- Front cover of a tilting dividing head: encloses gears and oil, carries index plate and input shaft.
- Datum: the crank axis, 125 mm above the table. Depths run forward from the base's front face, which ends at axis height.
- Housing trunnion: 179.92 mm, 8 mm long, with O-ring; it turns inside the cover.
- Spur gears sweep an 88.6 mm radius to depth 30.
- Helical gears, 53.9 x 16 mm: one on the plate sleeve, depth 56 to 72; one on the input shaft, straight below the crank axis, reaching depth 91.
- Plate sleeve: 37.94 mm journal, depth 72 to 99; 72 mm flange to 106. Plate: 184 x 12 mm in front.
- Input shaft: leaves left, 51 mm below the axis, depth 64. Journal 25.96 mm, with O-ring; thrust collar 36 x 5.9 mm.
- Shaft bracket: seats 122 mm left of the axis, spigot 39.98 x 16 mm.
- An M12 screw from the right presses the plate's rim at depth 108.
- Oil level visible on a 28 mm sight glass; drainable.
- Nothing below the table's face.
- 400 a year.

A closed chamber with bosses on several sides suits a cored sand casting, and 400 a year pays for the pattern. In grey iron both shafts can run directly in bored holes, without bushes. The chamber wall is 10 mm and the web behind the plate 11 mm, but only 5 mm where the plate sleeve's flange sinks into it.

A 180 mm bore centres the cover on the trunnion and lets it turn. The same bore continues to depth 32, so the swinging gears clear it by 1.4 mm.

The base ends at axis height, so only a lower half flange can be screwed to it, with four M8. Its 122 mm radius stays 3 mm above the table.

The plate sleeve runs in a 38 mm bore, in a hub 5 mm thick at its thinnest. The plate lies in a 186 mm recess, 1 mm clear all round.

On the left, a 40 mm pocket 22 mm deep takes the 16 mm spigot and the 5.9 mm collar, which leaves 0.1 mm of end play. On the right, a lug gives the M12 screw 29 mm of thread.

The part in CadQuery (millimetres):

```python
"""Gear cover.

z runs forward along the crank axis, and the base's front face lies at z = 110, so a depth is z - 110; x points right and y up.
"""

import cadquery as cq
from math import cos, radians, sin, tan

PITCH = {3: 0.5, 4: 0.7, 5: 0.8, 6: 1, 8: 1.25, 10: 1.5, 12: 1.75, 16: 2}  # ISO metric coarse
DRILL_POINT, STOCK, DRAFT = 140, 3, 1.2
LEAD_IN, LEAD_ANGLE = 1.5, 30  # at the mouth that the input shaft's O-ring enters

BASE_Y = 110
CRADLE_D = 180
GEAR_W = 16
SPUR_Z, HELICAL_Z, INPUT_DROP = 132, 174, 51
SPUR_FRONT = SPUR_Z + GEAR_W / 2
COVER_R, NECK_R, RIM_R, COVER_STEP, PLATE_FACE, HALF_FLANGE_R = 102.5, 96, 100, 144, 228, 122
PLATE_D, PLATE_T, PLATE_HUB = 184, 12, 38
PLATE_BACK = PLATE_FACE - PLATE_T
PLATE_THRUST = PLATE_BACK - 7
HELICAL_FRONT = HELICAL_Z + GEAR_W / 2
ROOM_R, WEB_BACK, HUB_D, HUB_BACK = 86, 204, 48, HELICAL_FRONT + 0.1
LUG_X, LUG_W, LUG_BACK, LOCK_Z = 122, 22, 208, 218
PAD, PAD_D, PAD_SCREW_R, SPIGOT_DEPTH, INPUT_D = 122, 76, 31, 22, 26
GLASS_AT = cq.Location(cq.Plane((86, -57, HELICAL_Z), (0, 0, -1), (1, 0, 0)))
INPUT_AT = cq.Location(cq.Plane((0, -INPUT_DROP, HELICAL_Z), (0, 0, 1), (-1, 0, 0)))
PAD_AT = INPUT_AT * cq.Location((0, 0, PAD))
LOCK_AT = cq.Location(cq.Plane((LUG_X, 0, LOCK_Z), (0, 0, 1), (1, 0, 0)))
DRAIN_AT = cq.Location(cq.Plane((0, -NECK_R, 190), (0, 0, 1), (0, -1, 0)))


def polar(r, angle):
    return r * cos(radians(angle)), r * sin(radians(angle))


def turned(outline, at=cq.Location()):
    """Revolves an outline (diameter, z, [radius of the arc that leads there]), which starts on the axis, about z."""
    profile = cq.Workplane("XZ").moveTo(0, outline[0][1])
    for d, z, *arc in outline[1:]:
        profile = profile.radiusArc((d / 2, z), *arc) if arc else profile.lineTo(d / 2, z)
    solid = profile.lineTo(0, outline[-1][1]).close().revolve(360, (0, 0), (0, 1))
    return solid.val().moved(at)


def drill(body, places, d, depth, pitch=0, flat=False, counterbore=()):
    """Like holes: each place lies on the face, its z pointing out; a pitch makes them tapped."""
    pilot_d, pilot_depth = (round(d - pitch, 1), depth + 3 * pitch) if pitch else (d, depth)
    point = 0 if flat else pilot_d / 2 / tan(radians(DRILL_POINT / 2))
    outline = [(0, -pilot_depth - point), (pilot_d, -pilot_depth), (pilot_d, -depth), (d, -depth)]
    if counterbore:
        outline += [(d, -counterbore[1]), (counterbore[0], -counterbore[1])]
    outline = list(dict.fromkeys([*outline, (outline[-1][0], 0.1)]))
    for place in places:
        body = body.cut(turned(outline, place), clean=False)
    return body


def drafted(body, u, v, reach=130):
    """The +x half of a casting, trimmed to the ranges u and v of its parting plane, with draft."""
    mould = (
        cq.Workplane("YZ")
        .center(sum(u) / 2, sum(v) / 2)
        .rect(u[1] - u[0], v[1] - v[0])
        .extrude(reach, taper=DRAFT)
    )
    return body.intersect(mould)


def cover_casting():
    """The outside as cast."""
    back, front = BASE_Y - 8, PLATE_FACE + 8

    flange = cq.Workplane("XY", origin=(0, 0, back)).circle(HALF_FLANGE_R).extrude(COVER_STEP + 8 - back)
    flange = drafted(flange, (-130, 1.5), (back, COVER_STEP + 2))
    flange = flange.edges().filter(lambda e: e.Center().z > BASE_Y and e.Center().x > 1).fillet(2.5)
    flange = flange.mirror("YZ", union=True)

    plan = cq.Workplane("XY", origin=(0, 0, LUG_BACK - 4))
    height = front - LUG_BACK + 4
    arm = (
        plan.polyline([(0, -LUG_W / 2 - 3), (LUG_X, -LUG_W / 2), (LUG_X, LUG_W / 2), (0, LUG_W / 2 + 3)])
        .close()
        .extrude(height)
    )
    lug = plan.circle(RIM_R - 0.5).extrude(height).union(arm)
    lug = lug.edges("|Z").edges(">>X[-2]").fillet(8)
    lug = lug.edges("|Z").edges(">X").fillet(2)
    lug = drafted(lug, (-130, 130), (LUG_BACK - 2, front + 8))

    wall = (
        cq.Sketch()
        .polygon([
            (0, back), (COVER_R, back), (COVER_R, COVER_STEP), (NECK_R, COVER_STEP + 5),
            (NECK_R, LUG_BACK - 12), (RIM_R, LUG_BACK - 4), (RIM_R, front), (0, front), (0, back),
        ])
        .vertices(cq.selectors.BoxSelector((NECK_R - 5, COVER_STEP - 1, -1), (COVER_R + 5, LUG_BACK, 1)))
        .fillet(5)
    )
    return (
        cq.Workplane("XZ")
        .placeSketch(wall)
        .revolve(360, (0, 0), (0, 1))
        .union(flange)
        .union(lug)
        .union(turned([(0, -50), (46, -50), (42, -3), (36, 0, -3)], GLASS_AT))
        .union(turned([(0, 15), (PAD_D + 5, 15), (PAD_D, PAD + STOCK)], INPUT_AT))
    )


def cover_core():
    return turned([
        (0, BASE_Y - 35), (2 * ROOM_R, BASE_Y - 35), (2 * ROOM_R, WEB_BACK - 5), (2 * ROOM_R - 10, WEB_BACK, -5),
        (HUB_D + 12, WEB_BACK), (HUB_D + 4, WEB_BACK - 4, -4), (HUB_D, HUB_BACK - STOCK), (32, HUB_BACK - STOCK),
        (32, PLATE_BACK + 2), (PLATE_D - 4, PLATE_BACK + 2), (PLATE_D - 4, PLATE_FACE + 30),
    ])


COVER_SEAT = [
    (0, BASE_Y), (CRADLE_D + 2, BASE_Y), (CRADLE_D, BASE_Y + 1), (CRADLE_D, SPUR_FRONT + 2),
    (2 * ROOM_R - 2, SPUR_FRONT + 2), (2 * ROOM_R - 2, SPUR_FRONT + 3),
]
COVER_BORE = [
    (0, HUB_BACK), (PLATE_HUB + 1, HUB_BACK), (PLATE_HUB, HUB_BACK + 0.5),
    (PLATE_HUB, PLATE_THRUST - 0.5), (PLATE_HUB + 1, PLATE_THRUST),
    (74, PLATE_THRUST), (74, PLATE_BACK - 1.5), (75, PLATE_BACK - 1),
    (PLATE_D + 2, PLATE_BACK - 1), (PLATE_D + 2, PLATE_FACE - 0.5), (PLATE_D + 3, PLATE_FACE),
]

cover = cover_casting().cut(cover_core())
cover = cover.intersect(
    cq.Workplane("XY", origin=(-PAD, 0, BASE_Y)).box(300, 300, PLATE_FACE - BASE_Y, centered=(False, True, False))
)
cover = (
    cover.cut(turned(COVER_SEAT))
    .cut(cq.Workplane("XY", origin=(0, 0, HUB_BACK - 5)).circle(HUB_D / 2 + 5).extrude(5))
    .cut(turned(COVER_BORE))
)

# flange
COVER_SCREWS = [polar(111, angle) for angle in (-26, -56, -86, -116)]
cover = drill(cover, [cq.Location((x, y, COVER_STEP + 2)) for x, y in COVER_SCREWS], 9, 36, counterbore=(14, 12))
# lock
cover = drill(cover, [LOCK_AT], 12, 33, pitch=PITCH[12])
# oil way and glass
cover = drill(cover, [GLASS_AT], 18, 36)
cover = drill(cover, [GLASS_AT], 28, 10, flat=True)
# spigot and input
cover = drill(cover, [PAD_AT], 40, SPIGOT_DEPTH, flat=True)
cover = drill(cover, [PAD_AT], INPUT_D, 68, flat=True)
# bracket
bracket = [PAD_AT * cq.Location((*polar(PAD_SCREW_R, angle), 0)) for angle in (30, 150, 270)]
cover = drill(cover, bracket, 6, 15, pitch=PITCH[6])
# drain, for a plug DIN 906
cover = drill(cover, [DRAIN_AT], 8, 13, pitch=1)

# the cone that opens the input bore at the bottom of the spigot
mouth = [(0, -LEAD_IN), (INPUT_D, -LEAD_IN), (INPUT_D + 2 * LEAD_IN * tan(radians(LEAD_ANGLE)), 0)]
cover = cover.cut(turned(mouth, INPUT_AT * cq.Location((0, 0, PAD - SPIGOT_DEPTH))), clean=False)

result = cover
```
